This part closes the top of a clockwork toy's wooden case and is the floor on which a small doll's shoes rap up to five times a second, with about the doll's 0.45 N. The case walls measure 176 x 81 mm outside and 166 x 71 mm inside. A 1.8 mm rod comes up through the middle, slides 12 mm and must never touch this part, which is centred on the rod at assembly and later lifted off and put back over it together with the walls. Measured from the wall tops, a rod guide reaches to 0.8 mm below them, within 7 mm to each side of the rod, 3.5 mm in front of it and 8.7 mm behind; a spinning vane elsewhere reaches to 3.5 mm below. The toy stands in dry rooms, and 500 are needed a year.

The floor has to locate on the walls, yet shift enough to centre on the rod. I make it from mahogany, sawn to 187 x 92 mm and routed from below. The plate is 5 mm thick and overhangs the walls by 5.5 mm all round. Under it a field of 165 x 70 mm drops 2 mm between the walls with 0.5 mm of play on each side, and stays 1.5 mm above the vane.

That field would foul the rod guide, so a 30 x 22 mm recess, 3 mm deep, clears the guide's top by 1.8 mm and leaves 4 mm of wood above. The rod hole is 3 mm, which gives 0.6 mm all round the rod. From below it opens in a 6 mm funnel, so that the rod finds the hole when case and lid go back on. The upper edges are eased by 0.5 mm.

The part in OpenSCAD (millimetres):

```openscad
// Lid.

$fn = 96;
eps = 0.01;

CASE_L = 176;
CASE_W = 81;
WALL = 5;
LID_L = 187;
LID_W = 92;
LID_T = 5;
LID_EDGE = 0.5;
// the field under the lid drops between the walls, with play to centre the lid on the rod
LID_FIELD = 2;
LID_PLAY = 0.5;
// length, width, corner: room for the upper guide
LID_RECESS = [30, 22, 4];
LID_RECESS_DEPTH = 3;
ROD_HOLE = 3;
ROD_FUNNEL = 6;  // leads the rod through the lid when the case is put back on
LID_FIELD_L = CASE_L - 2 * (WALL + LID_PLAY);
LID_FIELD_W = CASE_W - 2 * (WALL + LID_PLAY);

// a box centred in x and y that stands on z = 0
module box(l, w, h) {
    translate([-l / 2, -w / 2, 0])
        cube([l, w, h]);
}

module rounded_rectangle(l, w, r) {
    offset(r = r)
        square([l - 2 * r, w - 2 * r], center = true);
}

module plate() {
    hull() {
        box(LID_L, LID_W, LID_T - LID_EDGE);
        box(LID_L - 2 * LID_EDGE, LID_W - 2 * LID_EDGE, LID_T);
    }
}

// the rod's hole, with its 90 degree funnel opening downwards at z = 0
module rod_hole() {
    funnel_depth = (ROD_FUNNEL - ROD_HOLE) / 2;
    translate([0, 0, -eps]) {
        cylinder(d = ROD_HOLE, h = LID_T + LID_FIELD);
        cylinder(r1 = ROD_FUNNEL / 2 + eps, r2 = ROD_HOLE / 2, h = funnel_depth + eps);
    }
}

difference() {
    union() {
        plate();
        translate([0, 0, -LID_FIELD])
            box(LID_FIELD_L, LID_FIELD_W, LID_FIELD + 1);
    }
    translate([0, 0, -LID_FIELD - eps])
        linear_extrude(LID_RECESS_DEPTH + eps)
            rounded_rectangle(LID_RECESS[0], LID_RECESS[1], LID_RECESS[2]);
    translate([0, 0, LID_RECESS_DEPTH - LID_FIELD])
        rod_hole();
}
```
